- Carries and cools the triac that switches the mains in a hand-held spot welder: about 120 A, at a drop of some 1.5 V, for up to 1.2 s a weld, in runs with pauses.
- Datum: the centre of the rear face of a 5 mm steel plate behind the transformer.
- Fixing: two M4 threads in that plate, 33.5 mm to one side, 22 mm above and below the centre.
- On the same face, 42.5 mm to that side and level with the centre, sits the M5 nut of a tie rod: 8 mm across flats, 4.7 mm high.
- The transformer's copper loop stands 14 mm out from the plate, with its thermostat, and reaches 19.5 mm to each side.
- The case wall is 47.5 mm to the side; behind the plate there are 105 mm. Slots in that wall let in still air.
- The triac has an insulated tab, 22 × 30 mm, held by one M4 screw. It should face the case wall, for access.
- 3,000 a year.

One weld makes about 120 A × 1.5 V × 1.2 s = 216 J. In so short a time the air takes almost nothing, so the metal must store the heat. The sink weighs about 112 g and warms by some 2 K a weld. Its fins give the heat off in the pauses.

It is an extrusion in 6063-T6, sawn to 60 mm. A 6 mm plate runs 70 mm back from the transformer, with its inner face 22 mm from the middle, so it passes the copper loop with 2.5 mm to spare. The seven fins, 2 mm thick and 16 mm deep, point inward and start only 20 mm back, behind the loop.

A foot, 15 mm wide over the plate's edge, turns outward and has two 4.5 mm holes for the M4 screws. Its edge stands 22 + 15 = 37 mm from the middle, and a corner of the tie rod's nut can reach in to 42.5 − 4.6 = 37.9 mm, which leaves 0.9 mm. With a foot 16 mm wide, the two could overlap by 0.1 mm, and only the play in the screw holes would let the foot in. The screw heads overhang its edge by 0.5 mm, which does no harm. The triac's hole is tapped through the plate 33 mm back, where it comes out between two fins. Sawing, drilling and tapping are all the work.

The model, in FreeCAD:

```python
"""Heat sink. The origin is 22 mm to the side of the datum, at the inner face of the sink's plate; x runs back, y out to the case wall, z up."""

import FreeCAD as App
import Part
from FreeCAD import Vector

SINK_Y, SINK_H, SINK_L, SINK_T, SINK_SCREWS, TRIAC_X = 22, 60, 70, 6, [(33.5, -22), (33.5, 22)], 33

fins = [
    Part.makeBox(2, 16, SINK_H, Vector(SINK_L - 2 - 8 * k, -16, -SINK_H / 2))
    for k in range(7)
]

plate = Part.makeBox(SINK_L, SINK_T, SINK_H, Vector(0, 0, -SINK_H / 2))
foot = Part.makeBox(SINK_T, 15, SINK_H, Vector(0, 0, -SINK_H / 2))  # the foot, which clears the tie rod's nut
sink = plate.multiFuse([foot] + fins).removeSplitter()
upright_edges = [e for e in sink.Edges if abs(e.tangentAt(e.FirstParameter).z) > 0.99]
sink = sink.makeFillet(0.5, upright_edges)

screw_holes = [
    Part.makeCylinder(2.25, SINK_T, Vector(0, y - SINK_Y, z), Vector(1, 0, 0))
    for y, z in SINK_SCREWS
]
triac_hole = Part.makeCylinder(2, SINK_T, Vector(TRIAC_X, 0, 0), Vector(0, 1, 0))

result = sink.cut(screw_holes + [triac_hole])
Part.show(result)
```
